On a pallet stacker's carriage, each fork hangs on two bars. The outer bar stands beyond the notch that the back plate needs for the truck's leg, so it wants support from the side. This part gives it, and closes the carriage's outer corner. x is from the truck's centre, y from the fork face, z from the floor with the forks down.

- Weld to the back plate's edge: x = 329, z 85 to 455, 20 mm thick, front flush at y = 0.
- Weld to the outer bar's side, also at x = 329, from z = 16 up.
- Load from that bar: up to 4.8 kN, 600 mm ahead of the fork face.
- Carry a 14 mm upright pin at x = 402, y = −15, free all round from z = 200 to 300.
- Nothing may stand ahead of y = 0, behind y = −32, or beyond x = 447.
- No sharp upper corner.
- One each side, 600 a year.

The bar brings 4.8 kN × 600 mm = 2.9 kN m, which bends this plate out of its own plane, so thickness counts most. It is 30 mm of S355, plasma-cut, and stays 2 mm inside the rear limit.

From z = 65 up to the window it is solid out to x = 440. There it is at least 108 mm wide, with 16,200 mm³. Even if it took the whole moment without the back plate's help, it would see 179 MPa.

Higher up there is less to carry, so a window with room for the pin starts at z = 200. It leaves a 31 mm strip beside the back plate and a 25 mm band outside, and saves about 2.6 kg. The band runs up in a quarter circle of 111 mm radius and meets the back plate's top at 455 mm, so the carriage has no upper corner to catch on a load or a person. The window's upper tip has a 2 mm radius.

CAD program (FreeCAD, mm):

```python
"""Cheek, lying on its front face: x from the truck's centre, y up from the floor, z rearward from the fork face."""

import math

import FreeCAD as App
import Part
from FreeCAD import Vector

FORK_W = 180
FORK_X = 245
FORK_T = 6
HEEL_Z = 16
BACK_X = FORK_X + FORK_W // 2 - FORK_T
BACK_TOP = 455
CHEEK_X, CHEEK_T, CHEEK_BAND, CHEEK_Z, CHEEK_FOOT, CHEEK_SEAMS, CHEEK_SEAM = 440, 30, 25, 65, 200, (166, 198), 3
CHEEK_IN, CHEEK_HEEL = 360, 390  # the cheek carries the fork's outer spar past the notch for the leg
TORCH_R = 2  # the torch leaves the tip of a cheek's window round


radius = CHEEK_X - BACK_X
spring = BACK_TOP - radius  # where the arch begins


def on_arch(r, angle):
    """The point at an angle (in radians) on the arch of radius r."""
    return Vector(BACK_X + r * math.cos(angle), spring + r * math.sin(angle), 0)


def plate(corners, middle, t):
    """A plate through corners, closed by an arc from the last corner through middle to the first."""
    arc = Part.Arc(corners[-1], middle, corners[0]).toShape()
    wire = Part.Wire(Part.makePolygon(corners).Edges + [arc])
    return Part.Face(wire).extrude(Vector(0, 0, t))


corners = [Vector(BACK_X, BACK_TOP, 0), Vector(BACK_X, HEEL_Z, 0), Vector(CHEEK_HEEL - 40, HEEL_Z, 0),
           Vector(CHEEK_HEEL, CHEEK_Z, 0), Vector(CHEEK_X, CHEEK_Z, 0)]
for z in CHEEK_SEAMS:  # two V grooves across its outer edge, which leave the plate 108 wide there
    corners += [Vector(CHEEK_X, z - CHEEK_SEAM, 0), Vector(CHEEK_X - CHEEK_SEAM, z, 0), Vector(CHEEK_X, z + CHEEK_SEAM, 0)]
corners.append(Vector(CHEEK_X, spring, 0))
cheek = plate(corners, on_arch(radius, math.pi / 4), CHEEK_T)

inner = radius - CHEEK_BAND
tip_angle = math.acos((CHEEK_IN - BACK_X) / inner)
tip = on_arch(inner, tip_angle)
window = plate([tip, Vector(CHEEK_IN, CHEEK_FOOT, 0), Vector(CHEEK_X - CHEEK_BAND, CHEEK_FOOT, 0),
                Vector(CHEEK_X - CHEEK_BAND, spring, 0)], on_arch(inner, tip_angle / 2), CHEEK_T)
tip_edges = [e for e in window.Edges if e.CenterOfMass.distanceToPoint(tip + Vector(0, 0, CHEEK_T / 2)) < 0.01]
window = window.makeFillet(TORCH_R, tip_edges)

result = cheek.cut(window)
Part.show(result)
```
